The last pinion of a servo drives the output wheel, 32 teeth of module 0.5 shifted inward by 0.4 module, on 11 mm centres at 8:3, and at stall that wheel delivers 0.9 N m. It turns on a fixed hardened 2 mm pin (m6) between a gear that ends at height 19.2 and a bush at 25, heights being from the servo's underside; the output wheel lies from 18.7 to 22.2. A hardened steel wheel, 2 mm thick with its underside at 22.65, has to be fixed on it so that it can neither slip nor work loose, and 50,000 pinions are needed each year. The wheel's hole is round, 6.28 mm, for its lowest 1.2 mm; above that it is toothed to match the pinion, 6.1 mm across.

This pinion has the highest tooth load in the train: 0.9 / 0.008 = 113 N. It engages over 2.95 mm, which gives 113 / (2.95 x 0.5 x 0.3) = 255 MPa with a form factor of 0.3. That calls for case-hardened 16MnCr5 and 12 teeth shifted outward by 0.4 module, which thickens their roots.

The teeth run 3.4 mm up to a shoulder for the wheel, then go on as a stub 2.15 mm long. Its first 0.95 mm is ground to 6.3 mm as the press seat. Beyond that the teeth drop to 5.9 mm and only key the wheel, since two hardened parts cannot bite into each other.

The stub stands 0.15 mm above the wheel and takes the end thrust. The bore is too small for us to grind, so it is reamed to 2.02 mm before hardening.

The model, in CadQuery:

```python
"""Third pinion, drawn from its lower end: z = 0 here is height 19.25 in the servo."""

from math import acos, cos, pi, radians, sin, tan
import cadquery as cq

PRESSURE_ANGLE = 20

MODULE = 0.5
COUNT = 12
SHIFT = 0.4
THINNING = 0.05  # in modules
PITCH_D = MODULE * COUNT
TIP_D = PITCH_D + 2 * MODULE * (1 + SHIFT)
ROOT_D = TIP_D - 4.5 * MODULE
BACKLASH = THINNING * MODULE

BUSH_Z = 25
END_PLAY, OIL_GAP = 0.25, 0.05  # each pin's gears float by END_PLAY; wheels that pass each other keep 0.15 more
PINION_1_TOP = 19.2
WHEEL_3_Z = 22.65
STUB_3_D = 6.3
LAND_3_L = 0.95
KEY_3_D = 5.9
EDGE_BREAK = 0.1
GEAR_BORE = 2.02  # too small to grind, so reamed to size before the quench, which moves it by 0.002
GEAR_TOP = BUSH_Z - END_PLAY + OIL_GAP
PINION_3_Z = PINION_1_TOP + OIL_GAP


def tooth_half_angle(radius):
    """Half the angle, in radians, that an involute tooth spans at a radius."""
    pressure = radians(PRESSURE_ANGLE)
    here = acos(min(PITCH_D / 2 * cos(pressure) / radius, 1))
    thickness = MODULE * (pi / 2 + 2 * SHIFT * tan(pressure)) - BACKLASH
    return thickness / PITCH_D + tan(pressure) - pressure - tan(here) + here


def gear_outline():
    """Involute teeth, the first on +x."""
    root, tip = ROOT_D / 2, TIP_D / 2
    foot = PITCH_D / 2 * cos(radians(PRESSURE_ANGLE))
    radii = [root] + [foot + (tip - foot) * k / 3 for k in range(4)]
    step = 2 * pi / COUNT

    def polar(r, angle):
        return (r * cos(angle), r * sin(angle))

    def flank(middle, side):
        return [polar(r, middle + side * tooth_half_angle(r)) for r in radii]

    outline = cq.Workplane("XY").moveTo(*flank(0, -1)[0])
    for k in range(COUNT):
        rising, falling, following = flank(k * step, -1), flank(k * step, 1), flank((k + 1) * step, -1)
        outline = (
            outline.lineTo(*rising[1])
            .spline(rising[2:], includeCurrent=True)
            .threePointArc(polar(tip, k * step), falling[-1])
            .spline(falling[-2:0:-1], includeCurrent=True)
            .lineTo(*falling[0])
            .threePointArc(polar(root, (k + 0.5) * step), following[0])
        )
    return outline.close()


shoulder, length = WHEEL_3_Z - PINION_3_Z, GEAR_TOP - PINION_3_Z
land, key = shoulder + LAND_3_L, KEY_3_D / 2

# The teeth go on, turned down, as a stub above the face
turning = (
    cq.Workplane("XZ")
    .polyline([
        (TIP_D, shoulder),
        (STUB_3_D / 2, shoulder),
        (STUB_3_D / 2, land),
        (key, land + 2 * EDGE_BREAK),
        (key, length - EDGE_BREAK),
        (key - EDGE_BREAK, length),
        (TIP_D, length),
    ])
    .close()
    .revolve(360, (0, 0, 0), (0, 1, 0))
)

result = (
    gear_outline()
    .extrude(length)
    .cut(turning)
    .faces(">Z").workplane(origin=(0, 0, 0))
    .cskHole(GEAR_BORE, GEAR_BORE + 2 * EDGE_BREAK, 90)
    .faces("<Z").workplane(origin=(0, 0, 0))
    .cskHole(GEAR_BORE, GEAR_BORE + 2 * EDGE_BREAK, 90)
)
```
